A palletizing robot's turning base is set to its zero with a plain 12 mm gauge pin. The pin drops through a reamed hole in the turning part and must find a fixed mark on the base plate. This part is that mark.

- Datum: the plate's top face, and a 10 mm dowel that stands 12 mm out of it, 415 mm from the turning axis.
- The plate has two M8 threads, 18 mm either side of the dowel, square to the radius. It is 30 mm thick.
- The pin comes down vertically, right above the dowel, and its end reaches 50 mm above the plate.
- It must fix the angle only. The pin's radius may be a few tenths of a millimetre out.
- Room: a round casting ends at 375 mm from the axis, and the plate ends at 450. The turning part passes 185 mm above the plate.
- Indoors, dusty. No load but the fitter's hand.
- 800 a year, two per robot.

The pin has to be held sideways but left free along the radius, so the top gets a radial slot, 12 mm wide and 10 deep, instead of a hole. The block is 60 high, which puts the slot's floor at the pin's end, 50 above the plate.

One dowel is enough. The pin lands straight above it, so a slight twist of the block about the dowel hardly moves the slot where the pin sits. The dowel's hole is reamed right through.

Two M8 screws hold the block down. Their heads lie in counterbores 9 deep, below the top face, and 4.5 mm of steel is left between counterbore and slot.

At 70 × 50 mm it reaches from 390 to 440 mm from the axis, clear of the casting and inside the plate's edge. Mild steel bar, sawn to length and then drilled, reamed and slotted, will do, as nothing loads it. Paint stays off the fitted faces.

The model, in CadQuery:

```python
"""Mastering block. Its reamed hole stands on the dowel in the base plate, and its radial slot takes the gauge pin that comes down through the turning part."""

import cadquery as cq

CLEAR = {3: 3.4, 4: 4.5, 5: 5.5, 6: 6.6, 8: 9, 10: 11, 12: 13.5, 16: 17.5, 20: 22}
HEAD = {3: 5.5, 4: 7, 5: 8.5, 6: 10, 8: 13, 10: 16, 12: 18, 16: 24, 20: 30}
BLOCK = (70, 50, 60)
BLOCK_SCREWS = 36
BLOCK_DOWEL = 10
BLOCK_SLOT = 10
GAUGE_PIN = 12

result = (
    cq.Workplane("XY")
    .box(*BLOCK, centered=(True, True, False))
    .faces(">Z")
    .workplane(origin=(0, 0, 0))
    .rect(GAUGE_PIN, BLOCK[1])
    .cutBlind(-BLOCK_SLOT)
    .pushPoints([(-BLOCK_SCREWS / 2, 0), (BLOCK_SCREWS / 2, 0)])
    .cboreHole(CLEAR[8], HEAD[8] + 2, 9)
    .pushPoints([(0, 0)])
    .hole(BLOCK_DOWEL)
)
```
